- One layer of the heat insulation behind a vacuum oven's chamber. The layers fill a space 49 mm deep between the chamber's rear ribs and its pipes.
- The rear wall is near 250 °C, and can reach 318 °C before a thermal fuse opens.
- Datum: the chamber's axis, seen from the front. Over the front 18 mm of its depth, soft blankets border the space 235.5 mm to each side, 204 mm below and 200.5 mm above. No gap may stay open there.
- Through the layers pass a Ø10 pipe at (142, −92), a Ø6 pipe at (142, 119) and a Ø7.5 probe, continued by its thinner lead, at (−150, 80). The pipes' nuts, up to 18 mm across flats, reach into the first layers.
- Behind the space the pipes run sideways, to the left. Their bends begin inside it: the Ø10 pipe's 15 mm before its rear end, the Ø6 pipe's 10 mm. The pipes are tightened and leak-tested first, and must not be undone.
- A Ø7 bundle of wires passes at the left border, 120 mm below the axis.
- The maker's rule dies cut soft sheet up to 12 mm thick.
- 4,800 a year.

The pipes are already tight when the insulation goes in, so a sheet with plain holes could not be threaded on. I slit each layer from its three openings straight out to the side edge. It opens, slips round pipe or probe, and closes again. The slits are 1.5 mm wide and end in 12 mm squares. The soft felt gives way round the larger nuts. It also gives way to the bends: the Ø10 pipe's presses up to 9 mm into the last layer, just left of the opening.

The space is 49 mm deep and a rule die cuts 12 mm, so four equal layers fill 48 mm. One die serves them all.

Each layer is 474.5 mm wide and 408 mm high. Where blankets border the front layers the space is 471 mm wide and 404.5 mm high, so these are squeezed by 3.5 mm each way and leave no gap at the sides, above or below. A width of 471 mm would have no such squeeze, and a layer cut 1 mm narrow would leave a gap at the side. A notch in the left edge, 12 mm high, lets the wires through. It is cut 13.75 mm deep, and reaches 12 mm in from the border once the layer is squeezed.

The material is needled E-glass felt without binder. It stands 500 °C, far more than 318 °C, at which wool felt would char. Aluminium-silicate felt would stand still more, but its fibres are classed as carcinogenic when breathed, and these layers are tucked in by hand.

The model, in build123d:

```python
"""Back blanket. Tucked in between the back braces and the tubes once these are tight, and slit to close round fittings and probe; seen from the front"""

from build123d import *

MID_X, MID_Z = 430, 270  # axis of chamber, door and window
CHAMBER_W = 415
CHAMBER_H = 345
WALL = 3
OUT_W, OUT_H = CHAMBER_W + 2 * WALL, CHAMBER_H + 2 * WALL
BRACE_H = 25
STUB_X = 572
PUMP_STUB_Z = 178
GAUGE_STUB_Z = 389
SENSOR_X, PROBE_Z = 280, 350
LEADS_Z = 150
PORTS = [(STUB_X, PUMP_STUB_Z), (STUB_X, GAUGE_STUB_Z), (SENSOR_X, PROBE_Z)]
CORE_W, CORE_H = OUT_W + 2 * BRACE_H, OUT_H + 2 * BRACE_H  # the chamber over its braces
PLY_T = 12
BLANKET_SQUEEZE = 3.5
SLIT = 1.5
SLIT_END = 12
LEADS_NOTCH = 12

with BuildPart() as ply:
    with BuildSketch():
        Rectangle(CORE_W + BLANKET_SQUEEZE, CORE_H + 2 * BLANKET_SQUEEZE)  # each way larger than the space by the squeeze
        for x, z in PORTS:
            with Locations((x - MID_X, z - MID_Z)):
                Rectangle(SLIT_END, SLIT_END, mode=Mode.SUBTRACT)
                Rectangle(CORE_W / 2, SLIT, align=(Align.MIN if x > MID_X else Align.MAX, Align.CENTER), mode=Mode.SUBTRACT)
        with Locations((-CORE_W / 2, LEADS_Z - MID_Z)):
            Rectangle(2 * LEADS_NOTCH, LEADS_NOTCH, mode=Mode.SUBTRACT)
    extrude(amount=PLY_T)

result = ply.part
```
